The bending joint of a robot's wrist turns in one crossed-roller bearing. This part clamps the bearing's outer ring into the wrist casting and holds the oil seal in front of it.

Datum: the casting's machined face; distances run outward from it.
- Bearing: 90 mm outside diameter, flush with the face. A shim, 82 × 89.9 mm and 0.5 mm thick, lies on its outer ring and must be pressed down.
- Seal: 70 × 80 × 5 mm, at 1 to 6 mm, running on a 70 mm hub.
- Six M4 threads on 103 mm diameter, the first at 30°.
- The hub's flange, 119 mm across, turns at 8 mm.
- The casting's face is rounded to 68 mm radius.
- The bearing passes on a tilting moment of 120 N m.

Oil inside, dust and oil mist outside. The maker needs 100 a year.

Only 8 mm lie between casting and turning flange. The ring is 7 mm thick, which leaves 1 mm of running gap. That also rules out heads that stand proud: each M4 head sits in a counterbore 4.5 mm deep, with 2.5 mm of metal under it.

The bore is 80 mm, straight through, and takes the seal by a press fit. On the casting's side a recess of 90 mm, 0.5 mm deep, holds the shim. The shim's thickness is chosen so that the ring presses on the bearing just before it meets the casting. Flange sealant between ring and casting keeps oil from creeping out through that joint.

The bearing pushes on the ring at about 86 mm diameter, so the tilting moment brings about 4 × 120 / (6 × 0.086) = 930 N to the most loaded screw's share of the ring. The ring levers on its outer edge, 14.5 mm from that push and 6 mm from the screw, so the screw must hold 930 × 14.5 / 6 = 2250 N. Even an M4 of class 8.8 is tightened to about 4000 N. That bends the ring at the screw circle with 4000 × 6 / 14.5 × 8.5 = 14 100 N mm, on a section of 46 × 7² / 6 = 376 mm³: 37 N/mm², against a yield strength of 240. So 6061-T6 is strong enough, and it keeps weight off the wrist. An outside diameter of 116 mm leaves 2.5 mm beside the counterbores.

It is turned from tube, drilled, and anodised against the oil mist.

CAD program (OpenSCAD, mm):

```openscad
// Bearing ring of the bending joint, J5. The casting's face lies at z = 58, and outward is toward lower z: the ring ends at z = 51.

$fn = 96;

CLEARANCE = 4.5;    // M4
COUNTERBORE = 8;
LEAD_IN = 0.5;
SHIM = 0.5;

ROLLER_BEARING_OUTER = 90;
WRIST_SEAL_OUTER = 80;
WRIST_INNER = 58;

J5_RING_OUTER = 116;
J5_RING_START = WRIST_INNER - 7;
J5_RING_BOLT_RADIUS = 51.5;
J5_RING_BOLT_COUNT = 6;
J5_RING_BOLT_FIRST = 30;
J5_RING_BOLT_GRIP = 2.5;
J5_RING_BOLT_SINK = 4.5;

eps = 0.01;


module circle_of(radius, count, first = 0) {
    for (i = [0 : count - 1])
        rotate(first + 360 * i / count)
            translate([radius, 0, 0])
                children();
}


// Half section (r, z) of the turned ring; outer corners get a lead-in.
module section() {
    outside = J5_RING_OUTER / 2;
    seal = WRIST_SEAL_OUTER / 2;
    bearing = ROLLER_BEARING_OUTER / 2;
    shoulder = WRIST_INNER - SHIM;
    shim_lead_in = SHIM * 0.4;

    polygon([
        [seal + LEAD_IN, J5_RING_START],
        [outside - LEAD_IN, J5_RING_START],
        [outside, J5_RING_START + LEAD_IN],
        [outside, WRIST_INNER - LEAD_IN],
        [outside - LEAD_IN, WRIST_INNER],
        [bearing + shim_lead_in, WRIST_INNER],
        [bearing, WRIST_INNER - shim_lead_in],
        [bearing, shoulder],
        [seal + LEAD_IN, shoulder],
        [seal, shoulder - LEAD_IN],
        [seal, J5_RING_START + LEAD_IN]
    ]);
}


// Clearance hole and counterbore, the screw's head toward lower z.
module cleared() {
    seat = WRIST_INNER - J5_RING_BOLT_GRIP;

    translate([0, 0, seat - J5_RING_BOLT_SINK - eps])
        cylinder(d = COUNTERBORE, h = J5_RING_BOLT_SINK + eps);
    translate([0, 0, seat - eps])
        cylinder(d = CLEARANCE, h = J5_RING_BOLT_GRIP + 2 * eps);
}


difference() {
    rotate_extrude($fn = 240)
        section();
    circle_of(J5_RING_BOLT_RADIUS, J5_RING_BOLT_COUNT, J5_RING_BOLT_FIRST)
        cleared();
}
```
